A driverless vehicle, 980 kg laden, needs a long member down each side of its welded chassis, under the edge of a 9.5 mm deck whose underside is 181 mm above the floor; casters stand 1,000 mm apart along it, and each side carries up to 4.8 kN between them. A sheet cover lies against its outer face, 573 mm from the vehicle's centre line, the drive wheel needs free room out to 510 mm, and the floor must stay 50 mm clear. From outside, a key must reach the wheel's screws (130 mm circle, axle 100 mm high at mid-length), and the right side also carries a charging block centred 158 mm high and 215 mm ahead of the axle, with M4 screws 168 mm apart and two M20 sockets 76 mm apart. On both sides M4 screws 78 mm high, at 150 and 450 mm either way from the axle, hold the foot of the cover, through holes in the safety edge that is glued to it; 40 members a year.

The space is narrow and tall, which suits a beam loaded from above. I take cold-formed hollow section 60 × 120 × 4 in S235, sawn to 1,060. As a beam on the casters with the whole load at mid-span it sees 4.8 kN × 1 m / 4 = 1.2 kN m. On 40,100 mm³ that is 30 MPa, with a sag of 0.2 mm, even if the deck helps with nothing.

Three 20.5 holes go through both walls: two for the charging sockets, and one at mid-height, 62 from the axle, where each wheel screw comes past in turn as the wheel is rotated. The M4 threads sit in the outer 4 mm wall only. They are drilled from a jig after welding, so distortion doesn't shift them against the cover. Both sides get the same holes; the left tube leaves the charging ones unused, which saves a second drawing.

The part in CadQuery (millimetres):

```python
"""Side tube."""

import math
import cadquery as cq

HEAVY = 15.88


def around(centres, pattern):
    return [(x + u, y + v) for x, y in centres for u, v in pattern]


CHARGE_AT = (-215, 158)
CONTACT_Y = 38
CHARGE_SCREW_Y = 84
CHARGE_WAY = 20.5
CASTER_H = 165
DECK_Z = CASTER_H + HEAVY
TUBE_W = 60
TUBE_H = 120
TUBE_WALL = 4
TUBE_Z = DECK_Z - TUBE_H / 2
SIDE_TUBE_L = 1060
BAND_SCREW_Y = (-450, -150, 150, 450)
BAND_Z = 78
WHEEL_R = 100
RIM_CIRCLE = 130


def box_tube(w, h, wall, length):
    """Cold-formed hollow section along z."""
    outer = cq.Workplane("XY").rect(w, h).extrude(length).edges("|Z").fillet(2 * wall)
    inner = cq.Workplane("XY").rect(w - 2 * wall, h - 2 * wall).extrude(length).edges("|Z").fillet(wall)
    return outer.cut(inner)


CHARGE_ON_TUBE = (CHARGE_AT[1] - TUBE_Z, SIDE_TUBE_L / 2 - CHARGE_AT[0])
SIDE_TUBE_THREADS = [(BAND_Z - TUBE_Z, SIDE_TUBE_L / 2 - y) for y in BAND_SCREW_Y] + around([CHARGE_ON_TUBE], [(0, -CHARGE_SCREW_Y), (0, CHARGE_SCREW_Y)])
KEY_WAY_Y = math.sqrt((RIM_CIRCLE / 2) ** 2 - (TUBE_Z - WHEEL_R) ** 2)  # a key reaches each of the wheel's screws in turn
SIDE_TUBE_WAYS = around([CHARGE_ON_TUBE], [(0, -CONTACT_Y), (0, CONTACT_Y)]) + [(0, SIDE_TUBE_L / 2 - KEY_WAY_Y)]


def make_side_tube():
    """The right tube, along z from its rear end forward, with the axle at z = 530; x points outward and y up, from the middle
    of the section, 121 above the floor. The left tube is the same, turned end for end."""
    threads = cq.Workplane("YZ").pushPoints(SIDE_TUBE_THREADS).circle(4 / 2).extrude(TUBE_W / 2)
    ways = cq.Workplane("YZ").pushPoints(SIDE_TUBE_WAYS).circle(CHARGE_WAY / 2).extrude(TUBE_W / 2, both=True)
    return box_tube(TUBE_W, TUBE_H, TUBE_WALL, SIDE_TUBE_L).cut(threads).cut(ways)


result = make_side_tube()
```
